Two ball bearings, 12 × 28 × 8 mm, carry a drone motor's shaft. Their outer rings sit against the ends of a land in a fixed post, 12 mm long with a 24.5 mm bore. Design the piece between the inner rings: it turns with the 12 mm shaft at up to 4,000 rpm and takes the pull of an M5 screw, about 5 kN, that clamps both inner rings. The seals begin at 17.5 mm diameter and must not be touched. The piece is dropped in before the second bearing, and the shaft, with a 0.6 mm chamfer, comes last and has to find its way through. 3,600 pieces a year.

The length matters most. If the piece is shorter than the land, the screw's pull goes through the balls; so it is faced to the land's 12 mm within 0.03. It is turned from 7075-T6 bar, drilled and parted off.

The ends are 16 mm across, inside the seals' 17.5 mm. The bore is 12.2 mm, an easy slide over the shaft. That leaves 84 mm² of ring, so 5 kN gives 59 MPa, which this alloy bears easily.

Until the shaft arrives, nothing holds the piece in the middle. A collar 24 mm across and 2 mm wide at mid-length does that: in the 24.5 mm land it can sit at most 0.25 mm off centre, and the shaft's 0.6 mm chamfer picks it up. Once clamped, the piece can sit up to 0.1 mm off the shaft's axis, by the play in its bore, so the collar runs free with at least 0.15 mm all round.

The part in FreeCAD (millimetres):

```python
"""Bearing spacer. As long as the post's land within 0.03, so that the shaft screw's pull passes the balls by."""

import FreeCAD as App
import Part
from FreeCAD import Vector

BEARING = (12, 28, 8)                          # 6001
BEARING_Z = (14, 34)
INNER_SHOULDER = 16
SPACER_PLAY = 0.2
SPACER_COLLAR = (24, 2)                        # it centres the spacer in the post until the shaft comes


def ring(outside, bore, z0, z1):
    outer = Part.makeCylinder(outside / 2, z1 - z0, Vector(0, 0, z0))
    inner = Part.makeCylinder(bore / 2, z1 - z0, Vector(0, 0, z0))
    return outer.cut(inner)


low, high = BEARING_Z[0] + BEARING[2], BEARING_Z[1]
spacer = ring(INNER_SHOULDER, BEARING[0] + SPACER_PLAY, low, high)
collar = ring(SPACER_COLLAR[0], INNER_SHOULDER - 1, (low + high - SPACER_COLLAR[1]) / 2, (low + high + SPACER_COLLAR[1]) / 2)

result = spacer.fuse(collar).removeSplitter()
Part.show(result)
```
